Inside an arm pivot, two roller bearings sit on one fixed 35 mm pin, and their inner rings face each other 142 mm apart. Something has to keep them at that distance when the screws at the pin's ends squeeze the whole stack; allow 40 kN. That is your part.

The rings' end faces are flat from 37 to 45 mm diameter. The hub around it all has a 65 mm bore and rocks with the arm, while your part stands still. The outer rings sit against two shoulders in the hub, nominally 142 mm apart too, and each inner ring can float only 0.2 mm endways in its outer ring. Two plastic rings with a 42.3 mm bore are pushed onto it near its ends, to hold it central until the pin goes in. The pivot is greased, sealed and indoors. Each machine has two such pivots, so 120 pieces a year.

A plain spacer tube is enough, and a stock size fits: 42.4 x 3.2 mm in S235. Its outside gives the plastic rings 0.1 mm of grip. Its 36 mm bore passes the 35 mm pin with 0.5 mm all round, so the bearings alone locate on the pin.

I saw it, face both ends to the distance between its own hub's shoulders as measured, nominally 142 mm, and zinc-plate it. The length matters most, because it sets the distance between the inner rings. It must match the shoulders within 0.1 mm: a sleeve 0.5 mm short would let the screws pull each inner ring 0.25 mm inward, past its float, and press the rollers hard against the outer rings.

Small 0.5 mm chamfers leave end faces from 37 to 41.4 mm diameter, which lie wholly on the rings' flats and stay clear of the turning outer rings. That face is the weakest section: 40,000 N / 271 mm² = 148 MPa, under the steel's 235.

The model, in build123d:

```python
"""Inner sleeve."""

from build123d import *

CHEEK_IN = 108
PIVOT_BEARING = (35, 72, 28)
BEARING_SUNK = 4  # each bearing's outer face lies this far below the hub's end
HUB_SEAT = BEARING_SUNK + PIVOT_BEARING[2]
SPACER_T = 5
SLEEVE_D, SLEEVE_WALL = 42.4, 3.2  # faced to the hub's shoulders as measured
HEAD_HUB = 2 * (CHEEK_IN - SPACER_T)


def half_section(*corners):
    """Half section of a round piece about Z, from its corners (diameter, z) or (diameter, z, chamfer)."""
    points = []
    for k, (d, z, *edge) in enumerate(corners):
        here = Vector(d / 2, z)
        beside = [Vector(other[0] / 2, other[1]) for other in (corners[k - 1], corners[(k + 1) % len(corners)])]
        points += [here + (other - here).normalized() * edge[0] for other in beside] if edge else [here]
    with BuildSketch(Plane.XZ) as section:
        Polygon(*points, align=None)
    return section.sketch


d = SLEEVE_D
bore = SLEEVE_D - 2 * SLEEVE_WALL
long = HEAD_HUB - 2 * HUB_SEAT
edge = 0.5

with BuildPart() as bush:
    revolve(half_section((bore, 0, edge), (d, 0, edge), (d, long, edge), (bore, long, edge)))

result = bush.part
```
